- Two per machine, 600 a year: each holds one idler of a toothed belt, at either end of a moving mast.
- Datum: centre of the fork's seat, z toward the idler, in mm.
- An M6 screw on the axis holds or draws the fork. A 4 mm pin at 6, 6 beside it keeps the fork from turning, and enters 8.
- Idler: 27 across, 13 wide over its core, bore 5, axis at z 57. With the belt on, it is 28 across.
- Along the idler's axis there is an arm 11.5 from the centre on one side, and a cover at 12.5 on the other.
- Load: up to 500 N along z, away from the seat, at the belt's hardest stop.
- Idlers are replaced by the owner's fitter.

The tight direction is along the idler's axis: 24 mm between arm and cover, and 13 mm of it is idler. I make the fork 19 mm thick, which keeps 2 mm from the arm. The gap is 13.2 mm, so the core slips in without rattling, and each cheek is 2.9 mm.

That is enough. Half of 500 N on a 5 mm pin presses with 250 / (5 × 2.9) = 17 MPa, and the cheek beside the hole sees 6 MPa. In 6061-T6 it needs no bush, since the pin is a press fit and the idler turns on its own bearings.

The slot's floor lies 18 mm from the pin and clears the belt's 14 mm radius by 4 mm. Below it, 39 mm of solid takes an M6 thread 22 mm deep and the guide pin's hole.

The fork is milled from bar. The slot's corners have a 4.5 mm radius, which a stout cutter can make.

The model, in CadQuery:

```python
"""Pulley fork."""

import math
import cadquery as cq

PRESS = 0.02  # holes for dowels and small bearings are this much tight
POINT = math.tan(math.radians(20))  # a 140 degree drill's point, per mm of radius
PITCH = {3: 0.5, 4: 0.7, 5: 0.8, 6: 1, 8: 1.25, 10: 1.5, 12: 1.75}
FORK_W, FORK_T, FORK_PIN, FORK_L, IDLER_PIN, IDLER_W = 24, 19, 57, 67, 5, 13
FORK_GAP = IDLER_W + 0.2  # the idler slips in between the cheeks
FORK_GUIDE = 6
FORK_GUIDE_D = 4
FORK_GUIDE_IN = 8


def hole(x, y, d, depth):
    return cq.Workplane("XY").center(x, y).circle(d / 2).extrude(depth)


def drilled(x, y, d, depth):
    """Blind holes that end in the drill's point."""
    return (
        cq.Workplane("XZ", origin=(x, y, 0))
        .polyline([(0, 0), (d / 2, 0), (d / 2, depth), (0, depth + d / 2 * POINT)])
        .close()
        .revolve(360, (0, 0, 0), (0, 1, 0))
    )


def tap_drill(size):
    return round(size - PITCH[size] + 0.001, 1)


def tapped(x, y, size, depth):
    """Blind threads, drilled three pitches deeper."""
    return drilled(x, y, tap_drill(size), depth + 3 * PITCH[size]).union(hole(x, y, size, depth))


gap = (
    cq.Workplane("XY", origin=(0, 0, FORK_PIN - 18))
    .box(2 * FORK_W, FORK_GAP, FORK_L - (FORK_PIN - 18), centered=(True, True, False))
    .edges("|X and <Z")
    .fillet(4.5)
)
pin = cq.Workplane("XZ", origin=(0, 0, FORK_PIN)).circle((IDLER_PIN - PRESS) / 2).extrude(FORK_T, both=True)

fork = (
    cq.Workplane("XY")
    .box(FORK_W - 5, FORK_T, FORK_L, centered=(True, True, False))
    .edges("|Y and >Z")
    .fillet(6)
    .cut(gap)
    .cut(pin)
    .cut(tapped(0, 0, 6, 22))
    .cut(drilled(FORK_GUIDE, FORK_GUIDE, FORK_GUIDE_D - 0.2, FORK_GUIDE_IN + 2))
    .cut(hole(FORK_GUIDE, FORK_GUIDE, FORK_GUIDE_D - PRESS, FORK_GUIDE_IN + 0.5))
)

result = fork
```
